Lab staff should see from across the room, from the front and both sides, whether an autosampler is ready, running or waiting for them; coloured LEDs sit inside the cap on top of its tower, and this part lets their light out. The cap's window is 7 mm high, starts 5.5 mm above the cap's lower edge, and runs round the front and 20.5 mm back along both sides; the cap is 56 mm wide with 6 mm front corners, has 2.3 mm walls, and leans inward 1° as it rises. Behind an outer lip 1 mm thick, each end of the window is 0.8 mm deeper, as room for the stub of a gate. It is fitted from the front, flush with the cap, must keep splashes out, and is needed 1,500 times a year.

A single U-shaped strip shows the light on three sides with no joint at the corners. Polycarbonate is clear and tough enough for thin ends that get handled, and at this number a small polished mould is worth having.

The outside continues the cap's surface, 1 degree of lean included, so the lens sits flush. The inside leans the other way. The wall thus thins upward from both faces, from 2.3 to 2.1 mm, and one half of the mould can form all of it. The other half is flat, and no parting line crosses the visible face. The gate goes on the end of one leg, within 1 mm of its inner face: there its stub, cut to 0.5 mm or less, lies hidden behind the window's lip, while anywhere else on the edges it would not fit in the gap.

It is 6.9 mm high and its legs end 0.05 mm short of the window, a gap that suits a thin bonded joint, which also closes it against splashes. It has no clips or pins, as they would show through the clear wall.

CAD program (FreeCAD, mm):

```python
"""Lens. Its wall thins upward from both sides, so one half of the mould forms it all, and the other is flat."""

import math

import FreeCAD as App
import Part
from FreeCAD import Vector

COLUMN_W = 56
COLUMN_D = 72
BACK_Y = COLUMN_D / 2
CAP_H, CAP_FRONT, CAP_WALL, CAP_R = 17, -42.5, 2.3, 6
LENS_Z, LENS_H, LENS_END = 5.5, 7, -22
TAPER = math.tan(math.radians(1))


def cap_outline(inset, z=0):
    x, front, back = COLUMN_W / 2 - inset, CAP_FRONT + inset, BACK_Y - inset
    r = CAP_R - inset
    k = r * (1 - math.sqrt(0.5))
    return Part.Wire([
        Part.makeLine(Vector(-x, back, z), Vector(-x, front + r, z)),
        Part.Arc(Vector(-x, front + r, z), Vector(-x + k, front + k, z), Vector(-x + r, front, z)).toShape(),
        Part.makeLine(Vector(-x + r, front, z), Vector(x - r, front, z)),
        Part.Arc(Vector(x - r, front, z), Vector(x - k, front + k, z), Vector(x, front + r, z)).toShape(),
        Part.makeLine(Vector(x, front + r, z), Vector(x, back, z)),
        Part.makeLine(Vector(x, back, z), Vector(-x, back, z)),
    ])


def lens_window(gap=0):
    y0, y1 = CAP_FRONT - 5, LENS_END - gap
    return Part.makeBox(2 * COLUMN_W, y1 - y0, LENS_H - 2 * gap, Vector(-COLUMN_W, y0, LENS_Z + gap))


gap = 0.05
outside = Part.makeLoft([cap_outline(0), cap_outline(CAP_H * TAPER, CAP_H)], True, True)
inside = Part.makeLoft(
    [cap_outline(CAP_WALL + LENS_H * TAPER, LENS_Z), cap_outline(CAP_WALL, LENS_Z + LENS_H)], True, True
)
lens = outside.common(lens_window(gap)).cut(inside)

result = lens.removeSplitter()
Part.show(result)
```
